This housing links a heavy robot's elbow to its forearm and encloses the wrist drives' gears in grease.

Datum: x along the forearm axis, z up; elbow axis along y at z −225.
- Elbow reducer: face y 103, pilot 284 × 23, sixteen M12 on 304, room 278 × 74 deep
- Elbow motor: face y 5, pilot 114.3, four M12 on 200
- Wrist motor plate: face x 70, five M8 at y/z 0/84, 0/106, −106/0, 1/−77 and 104/−4, 8 mm dowels at −80/0 and 80/−6. Pinions up to 84, 92 to 94 off axis at 45°, 135° and 225° from y toward z; gears up to 128, ending at x 133
- Gear bearings: 95 × 10 at x 138, 90 × 10 at x 178; seal 90 × 10 at x 190
- Forearm: face x 180, pilot 130, sixteen M12 on 198, 8 mm dowel at y 99, z 0
- Cable brackets: flats at y ±118, two M8 in each: at x/z 94/−36 and 126/−36 on the +y side, 112.7/9.7 and 132.4/−4.1 on the −y side
- Stop buffers: 132 kN at 197 radius, their blocks at 127.5° and 307.5° from z toward x

Peak elbow torque 12.25 kN m. IP54. 400 yearly.

Two crossing axes, a reducer, a gearbox and a forearm joint must keep their alignment, so I make one ductile-iron sand casting. It is cast nose up, machined from four sides and painted. Patterns suit 400 a year.

The gearbox is about 244 mm high and 236 wide across its flats, enough to surround the pinions' pockets. Its cored room ends at x 136, 3 mm past the last gear, and leaves a front wall of 19 to 20 mm. The nose is 226 mm in diameter to carry the forearm's screws on their 198 mm circle, and a 20 mm spigot centres the forearm.

The elbow drum is 330 mm across. Between motor and reducer stands a 24 mm wall; bosses 5 mm high inside it leave over 5 mm of iron behind the motor's M12 holes, where the bare wall would leave under 1, so grease can't creep out along the screws.

Two lugs on the drum meet the stop buffers, and a gusset ties the nose to the drum.

The model, in CadQuery:

```python
"""Elbow housing."""

import math
import cadquery as cq

ELBOW_OFFSET = 225  # axis 3 to axis 4
DIP = 55
STOCK = 3  # on cast faces that are machined
PRINT = 35  # cores run this far past a casting
SLIP = 0.02  # off a shaft under a keyed hub, and on the bore for the ring of a bearing that slides in
FLOAT = 0.5  # end room of such a bearing, and of a drive shaft
LEAD = 0.8  # lead-in of seats
DRILL_POINT, JIG_POINT = 140, 118
PITCH = {8: 1.25, 12: 1.75}
TAP_DRILL = {8: 6.8, 12: 10.2}
GAUGE_PIN = (6, 7)  # mastering: a reamed hole in each of two links, which a two-pin gauge brings into line
PORT_D = 10
ROLL_BEARING_OD, ROLL_BEARING_W = 95, 10
ROLL_FRONT_OD, ROLL_FRONT_W = 90, 10
ROLL_SEAL_OD = 90  # DIN 3760: one wherever a shaft leaves a grease room


def polar(radius, angle):
    return radius * math.cos(math.radians(angle)), radius * math.sin(math.radians(angle))


def bolt_circle(count, diameter, first=0.0, skip=()):
    return [polar(diameter / 2, first + 360 * k / count) for k in range(count) if k not in skip]


def rectangle(x0, y0, x1, y1):
    return [(x0, y0), (x1, y0), (x1, y1), (x0, y1)]


def looking(way, origin=(0, 0, 0)):
    """The plane of a side: its z points along way, its x along X (along Y for the X sides)."""
    z = {"X": cq.Vector(1, 0, 0), "Y": cq.Vector(0, 1, 0)}[way[1]] * (1 if way[0] == "+" else -1)
    return cq.Plane(origin, (0, 1, 0) if way[1] == "X" else (1, 0, 0), z)


MOTOR_PILOT, MOTOR_PCD = 114.3, 200
ARM_CASE_HOLES = bolt_circle(16, 304, 11.25)
MOTOR_TO_CASE = 98
ARM_PILOT, ARM_PILOT_DEPTH, ARM_ROOM, ARM_ROOM_DEPTH = 284, 23, 278, 74
MOTOR_HOLES, MOTOR_BOSS, MOTOR_THREAD = bolt_circle(4, MOTOR_PCD, 45), (22, 5), 18  # bosses in the grease room keep the threads blind
ELBOW_RANGE = (-95, 80)
OVERRUN = 2.5
STOP_WEB = 32
BUFFER = (70, 50, 48)
BUFFER_FACE = STOP_WEB / 2 + BUFFER[2]
ELBOW_MOTOR_Y = 5
ELBOW_CASE_Y = ELBOW_MOTOR_Y + MOTOR_TO_CASE
ELBOW_STOP_ANGLE = 30
ELBOW_DRUM = [(0, 2), (128, 2), (150, 25), (164, 48), (165, ELBOW_CASE_Y + STOCK), (0, ELBOW_CASE_Y + STOCK)]
ELBOW_PORTS = bolt_circle(4, 218, skip=(1,))
ELBOW_LUG, ELBOW_LUG_Y = [(130, BUFFER_FACE), (222, BUFFER_FACE), (216, 73), (120, 142), (70, 138)], (68, 50)  # a lug's corners: out along the middle of the stop block where that meets it, and across; the y where the rear and the front lug begin
ELBOW_MARK_Y = 76  # of the mastering hole in the drum
GEARBOX_X = 70
GEAR_FLOOR = 136
GEARBOX_FRONT = 156
NOSE_X = 180
GEARBOX_HALF, GEARBOX_CORNER, NOSE_D, NOSE_PILOT, NOSE_SPIGOT = 122, 50, 226, 130, 20
REAR_MODULE = 2
REAR_TEETH = {4: (32, 62), 5: (37, 57), 6: (40, 52)}
MOTOR_ANGLES = {4: 225, 5: 135, 6: 45}  # about axis 4, from the left side toward the top
MOTOR_AT = {axis: polar(REAR_MODULE * sum(REAR_TEETH[axis]) / 2, angle) for axis, angle in MOTOR_ANGLES.items()}
GEARBOX_PORTS = [polar(128, angle + side) for angle in MOTOR_ANGLES.values() for side in (-7, 7)]  # to fill and to vent each pinion's pocket
GEAR_ROOM, PINION_ROOMS, NOSE_ROOM = 135, {4: 86, 5: 86, 6: 91}, 84  # cored
ROLL_BEARING_X, ROLL_FRONT_X, SEAL_GAP = 138, 178, 2  # a seal stands this far from the bearing before it, and from the sleeve after it
ROLL_SEAL_X = ROLL_FRONT_X + ROLL_FRONT_W + SEAL_GAP
GEARBOX_FACE = [(-150, -150), (1.5, -150), (1.5, -95), (24, -74.5), (49, -59.5), (70, -41), (150, -28), (150, 150), (-150, 150)]
PLATE_SCREWS = [(0, 84), (0, 106), (-106, 0), (1, -77), (104, -4)]
PLATE_DOWELS = [(-80, 0), (80, -6)]
FOREARM_PCD = 198
FOREARM_HOLES, FOREARM_DOWEL = bolt_circle(16, FOREARM_PCD, 11.25), (FOREARM_PCD / 2, 0)
SIDE_PAD_Y = -118
HOSE_BRACKET_SCREWS = [(-16, -22), (16, -22)]
HARNESS_BRACKET = looking("+Y", (110, -SIDE_PAD_Y, -58))
ELBOW_BRACKET = cq.Plane((98, SIDE_PAD_Y, 20), (math.cos(math.radians(DIP)), 0, math.sin(math.radians(DIP))), (0, -1, 0))
ELBOW_BRACKET_SCREWS = [(0, -18), (0, -42)]


def revolved(points, plane):
    """A solid of (radius, z) corners about the plane's z."""
    section = cq.Plane(plane.origin, plane.xDir, -plane.yDir)
    return cq.Workplane(section).polyline(points).close().revolve(360, (0, 0, 0), (0, 1, 0))


def rod(d, z0, z1, plane, points=((0, 0),)):
    return cq.Workplane(plane).workplane(offset=z0).pushPoints(list(points)).circle(d / 2).extrude(z1 - z0)


def slab(corners, radius, z0, z1, plane):
    outline = cq.Sketch().polygon([*corners, corners[0]])
    if radius:
        outline = outline.vertices().fillet(radius)
    return cq.Workplane(plane).workplane(offset=z0).placeSketch(outline).extrude(z1 - z0)


def inset(corners, by):
    """The corners of an outline drawn in all round."""
    points = [cq.Vector(*c) for c in corners]
    turn = math.copysign(1, sum(a.cross(b).z for a, b in zip(points, points[1:] + points[:1])))
    normals = [cq.Vector(0, 0, turn).cross((b - a).normalized()) for a, b in zip(points, points[1:] + points[:1])]
    return [(p + (m + n) * (by / (1 + m.dot(n)))).toTuple()[:2] for p, m, n in zip(points, normals[-1:] + normals, normals)]


def holes(points, top, d, depth, kind, plane):
    """Holes below top: threads plain at their major diameter, blind holes with the drill's point."""
    r, slope = d / 2, math.tan(math.radians(90 - DRILL_POINT / 2))
    if kind == "jig ream":
        core, end, slope = r - 0.1, depth, 1 / math.tan(math.radians(JIG_POINT / 2))
        bottom = [(core, -end)]
    else:
        core, end = (TAP_DRILL[d] / 2, depth + 2 * PITCH[d]) if kind == "tap" else (r - 0.1, depth + 1)
        bottom = [(core, -depth), (core, -end)]
    hole = revolved([(0, 0), (r, 0), (r, -depth), *bottom, (0, -end - core * slope)], cq.Plane.XY()).val()
    return cq.Workplane(plane).workplane(offset=top).pushPoints(points).eachpoint(lambda place: hole.moved(place), True)


def flat(corners, z, top, plane, tool=20):
    """A face inside an outline; the tool leaves its radius in the corners."""
    return slab(corners, tool / 2, z, top, plane)


def seat(d, floor, top, plane, lead=0):
    r = d / 2
    mouth = [(r, top - lead), (r + lead, top)] if lead else [(r, top)]
    return revolved([(0, floor), (r, floor), *mouth, (0, top)], plane)


def spigot(d, floor, top, outside, plane):
    """A round boss, cut from outside."""
    r, far = d / 2, outside / 2 + 2
    return revolved([(r, floor), (far, floor), (far, top), (r - LEAD, top), (r, top - LEAD)], plane)


def swung(points, angle):
    c, s = polar(1, angle)
    return [(x * c - y * s, x * s + y * c) for x, y in points]


def lug_outline(corners, angle, sense):
    """What a buffer meets, seen from the right, when its block is at angle from upright and moves in that sense."""
    return swung([(sense * across, out) for out, across in corners], -angle)


def from_behind(points):
    return [(y, -z) for y, z in points]


ELBOW_AXIS = looking("+Y", (0, 0, -ELBOW_OFFSET))
MOTOR_SIDE = looking("-Y", (0, 0, -ELBOW_OFFSET))
GEARBOX_SIDE = looking("-X")
NOSE_SIDE = looking("+X")


def elbow_lug(stop, sense, y):
    """It stays under the edge of the motor plate, which comes in over it"""
    outline = lug_outline(ELBOW_LUG, 180 + ELBOW_STOP_ANGLE - stop + sense * OVERRUN, sense)
    return slab(outline, 3, SIDE_PAD_Y, -y, MOTOR_SIDE).cut(slab(inset(GEARBOX_FACE, -1.5), 0, -200, GEARBOX_X, NOSE_SIDE))


def gearbox_outline(half):
    return cq.Sketch().rect(2 * half, 2 * half).vertices().fillet(GEARBOX_CORNER)


def elbow_outside():
    end = NOSE_X + NOSE_SPIGOT + STOCK
    length = GEARBOX_FRONT - GEARBOX_X + STOCK
    front = gearbox_outline(GEARBOX_HALF - length * math.tan(math.radians(1)))
    housing = (
        cq.Workplane(NOSE_SIDE)
        .workplane(offset=GEARBOX_X - STOCK)
        .placeSketch(gearbox_outline(GEARBOX_HALF), front.moved(cq.Location((0, 0, length))))
        .loft(ruled=True)
        .faces(">X")
        .edges()
        .fillet(8)
    )
    nose = revolved([(0, 140), (NOSE_D / 2 + 2, 140), (NOSE_D / 2, NOSE_X + STOCK), (NOSE_PILOT / 2 + STOCK, NOSE_X + STOCK), (NOSE_PILOT / 2 + STOCK - 1, end), (0, end)], NOSE_SIDE)
    housing = housing.union(nose).union(revolved(ELBOW_DRUM, ELBOW_AXIS))
    housing = housing.union(slab([(100, -130), (150, -262), (176, -170), (176, -90), (100, -90)], 8, -92, -22, looking("-Y")))  # gusset under the nose
    for lug in zip(ELBOW_RANGE, (1, -1), ELBOW_LUG_Y):
        housing = housing.union(elbow_lug(*lug))
    return housing


def drum_core():
    """A reducer's grease room, less the bosses of its motor's screws."""
    case = ELBOW_CASE_Y
    floor = case - ARM_ROOM_DEPTH
    room = revolved([(0, -PRINT), (54, -PRINT), (54, floor), (ARM_ROOM / 2, floor), (ARM_ROOM / 2, case + STOCK), (170, case + STOCK), (170, case + PRINT), (0, case + PRINT)], ELBOW_AXIS)
    return room.cut(rod(MOTOR_BOSS[0], floor, floor + MOTOR_BOSS[1], ELBOW_AXIS, MOTOR_HOLES))


def gear_core():
    gears = rod(GEAR_ROOM, GEARBOX_X - PRINT, GEAR_FLOOR, NOSE_SIDE)
    for axis, at in MOTOR_AT.items():
        gears = gears.union(rod(PINION_ROOMS[axis], GEARBOX_X - PRINT, GEAR_FLOOR + 1, NOSE_SIDE, [at]))
    gears = gears.union(rod(76, GEARBOX_X + 14, GEAR_FLOOR + 1, NOSE_SIDE, [(58, -54)]))  # lightens the corner at the drum
    return gears.union(rod(NOSE_ROOM, GEAR_FLOOR - 5, NOSE_X + NOSE_SPIGOT + PRINT, NOSE_SIDE))


reducer_side = [
    flat(rectangle(GEARBOX_X - 18, -ELBOW_OFFSET - 100, 172, 100 - ELBOW_OFFSET), -SIDE_PAD_Y, GEARBOX_HALF, ELBOW_AXIS),  # left pad
    seat(338, ELBOW_CASE_Y, ELBOW_CASE_Y + STOCK, ELBOW_AXIS),  # reducer face
    seat(ARM_PILOT, ELBOW_CASE_Y - ARM_PILOT_DEPTH, ELBOW_CASE_Y, ELBOW_AXIS, LEAD),  # reducer pilot
    holes(ARM_CASE_HOLES, ELBOW_CASE_Y, 12, 24, "tap", ELBOW_AXIS),
    holes(HOSE_BRACKET_SCREWS, 0, 8, 13, "tap", HARNESS_BRACKET),
]
motor_side = [
    flat(rectangle(-93, -93, 93, 93), -ELBOW_MOTOR_Y, STOCK - ELBOW_MOTOR_Y, MOTOR_SIDE),  # motor face
    flat(rectangle(GEARBOX_X - 18, -100, 172, 100), -SIDE_PAD_Y, GEARBOX_HALF, looking("-Y")),  # bracket pad
    seat(MOTOR_PILOT, ARM_ROOM_DEPTH - ELBOW_CASE_Y - 1, -ELBOW_MOTOR_Y, MOTOR_SIDE, LEAD),  # motor pilot
    holes(MOTOR_HOLES, -ELBOW_MOTOR_Y, 12, MOTOR_THREAD, "tap", MOTOR_SIDE),
    rod(PORT_D, ARM_ROOM_DEPTH - ELBOW_CASE_Y, STOCK - ELBOW_MOTOR_Y, MOTOR_SIDE, ELBOW_PORTS),  # grease ports
    holes(ELBOW_BRACKET_SCREWS, 0, 8, 14, "tap", ELBOW_BRACKET),
]
gearbox = [
    flat(from_behind(GEARBOX_FACE), -GEARBOX_X, STOCK - GEARBOX_X, GEARBOX_SIDE),  # motor plate face
    seat(ROLL_BEARING_OD + SLIP, -ROLL_BEARING_X - ROLL_BEARING_W - FLOAT, -GEAR_FLOOR, GEARBOX_SIDE, LEAD),  # bearing seat
    seat(ROLL_FRONT_OD + LEAD, 2 - ROLL_FRONT_X, -ROLL_BEARING_X - ROLL_BEARING_W - FLOAT, GEARBOX_SIDE),  # way to the front bearing
    seat(ROLL_FRONT_OD + SLIP, -ROLL_FRONT_X - ROLL_FRONT_W, 2 - ROLL_FRONT_X, GEARBOX_SIDE),  # front bearing seat
    holes(from_behind(PLATE_SCREWS), -GEARBOX_X, 8, 20, "tap", GEARBOX_SIDE),
    holes(from_behind(PLATE_DOWELS), -GEARBOX_X, 8, 12, "ream", GEARBOX_SIDE),
]
nose = [
    rod(NOSE_PILOT + 2 * STOCK + 2, NOSE_X + NOSE_SPIGOT, NOSE_X + NOSE_SPIGOT + STOCK + 1, NOSE_SIDE),  # spigot's end
    spigot(NOSE_PILOT - 0.15, NOSE_X, NOSE_X + NOSE_SPIGOT, NOSE_D, NOSE_SIDE),  # spigot and forearm face
    seat(ROLL_SEAL_OD, ROLL_SEAL_X, NOSE_X + NOSE_SPIGOT, NOSE_SIDE, LEAD),  # seal seat
    holes(FOREARM_HOLES, NOSE_X, 12, 26, "tap", NOSE_SIDE),
    holes([FOREARM_DOWEL], NOSE_X, 8, 12, "jig ream", NOSE_SIDE),
    rod(PORT_D, GEAR_FLOOR, GEARBOX_FRONT, NOSE_SIDE, GEARBOX_PORTS),  # grease ports
]
rim = [holes([(0, 0)], ELBOW_DRUM[-2][0], *GAUGE_PIN, "jig ream", looking("-X", (0, ELBOW_MARK_Y, -ELBOW_OFFSET)))]  # mastering hole

piece = elbow_outside()
for cutter in [drum_core(), gear_core(), *reducer_side, *motor_side, *gearbox, *nose, *rim]:
    piece = piece.cut(cutter, clean=False)

result = piece
```
